A backup battery that keeps a robot's position count sits behind a window in the side of a box at floor level, and has to be changed by a plant fitter every few years. The window is 44 x 60 mm in a machined seat of 82 x 110, with four M5 threads on 56 x 84 about its middle and a 1 mm rubber gasket; the pack measures 34 x 54 x 20, weighs 55 g and has two M3 threads 36 mm apart on its long centre line. The cover closes the window against dust and kicks, and 400 are made a year.

I hang the battery on the cover itself, so the fitter undoes four screws and brings out cover and pack together. The pack passes the window with 5 mm to spare each side one way and 3 the other.

The cover is a flat blank of mild steel sheet, laser-cut, deburred and powder-coated. At 3 mm it stands a kick and stays flat between screws 84 mm apart, so that the gasket is pressed all round. Its outline is 72 x 100 mm with 8 mm corners. That overlaps the window by 14 and 20 mm, leaves about 5 mm of metal outside the screw holes, and stays 5 mm inside the machined seat.

Besides the four 5.5 mm holes there are two of 3.4 mm on the centre line for the pack's screws.

The model, in CadQuery:

```python
"""Battery cover."""

import cadquery as cq

CLEARANCE = {3: 3.4, 4: 4.5, 5: 5.5, 6: 6.6, 8: 9, 10: 11, 12: 13.5, 16: 17.5, 20: 22}
SHEET = 3
BATTERY_COVER = (72, 100)
BATTERY_SCREWS = (56, 84)

BATTERY_PACK_SCREWS = [(0, -18), (0, 18)]


def make_battery_cover():
    return (
        cq.Workplane("XY")
        .box(*BATTERY_COVER, SHEET, centered=(True, True, False))
        .edges("|Z")
        .fillet(8)
        .faces(">Z")
        .workplane(origin=(0, 0, SHEET))
        .rarray(*BATTERY_SCREWS, 2, 2)
        .hole(CLEARANCE[5])
        .faces(">Z")
        .workplane(origin=(0, 0, SHEET))
        .pushPoints(BATTERY_PACK_SCREWS)
        .hole(CLEARANCE[3])
    )


result = make_battery_cover()
```
